A brewer's airlock, G1/2 male, has to screw into the roof of a plastic fermenter, and this part gives it a thread. The roof is 5 mm HDPE with a flat 56 mm across. In its middle is a 32 mm hole, coned at 45° a side to 41 mm at the outer surface. The joint must be permanent and gas-tight with no crevice inside. Pressure is a few millibar, but airlocks get knocked and are screwed in by hand. It meets beer foam and 60 °C cleaner. We need 600 a year.

Only the same plastic fuses reliably with the roof, so this is HDPE. At 600 a year it is turned from rod in one chucking, which saves a mould with a threaded core.

The lower end is a 45° cone, 41 mm down to 32 mm over 4.5 mm. It centres itself in the roof's seat, and a heated tool melts both faces so that they fuse through the wall.

Above it the body is 50 mm across, wider than the cone, so a 4.5 mm shoulder meets the flat and steadies the boss when the airlock is knocked. Cone and shoulder touch the roof together, so the tool must melt the shoulder and the flat under it too: left cold, they would stop the boss before the molten cones were pressed together. Let the boss sink about 1 mm as the melt is squeezed out; the cone's tip then ends 0.5 mm past the roof's inner face. The body is 20 mm high, of which 19 mm then stands above the flat. The G1/2 thread is 16 mm deep, almost nine turns, with over 14 mm of plastic round it, because a thread in soft HDPE needs length and backing. A 19 mm hole carries on through for the gas. The top edge is rounded 5 mm for easy wiping.

The model, in CadQuery:

```python
"""Airlock boss."""

import cadquery as cq

BORE_R = 32 / 2
WELD_R = 20.5
WELD_H = WELD_R - BORE_R
BOSS_R, BOSS_H, BOSS_EDGE = 25, 20, 5
G12_D = 20.955
G12_CORE = 19.15
G12_L = 16

weld = (
    cq.Workplane("XZ")
    .polyline([(0, 0), (WELD_R, 0), (BORE_R, -WELD_H), (0, -WELD_H)])
    .close()
    .revolve(360, (0, 0, 0), (0, 1, 0))
)

result = (
    cq.Workplane("XY")
    .circle(BOSS_R)
    .extrude(BOSS_H)
    .faces(">Z")
    .edges()
    .fillet(BOSS_EDGE)
    .union(weld)
    .faces(">Z")
    .workplane(origin=(0, 0, BOSS_H))
    .cboreHole(G12_CORE, G12_D, G12_L)
)
```
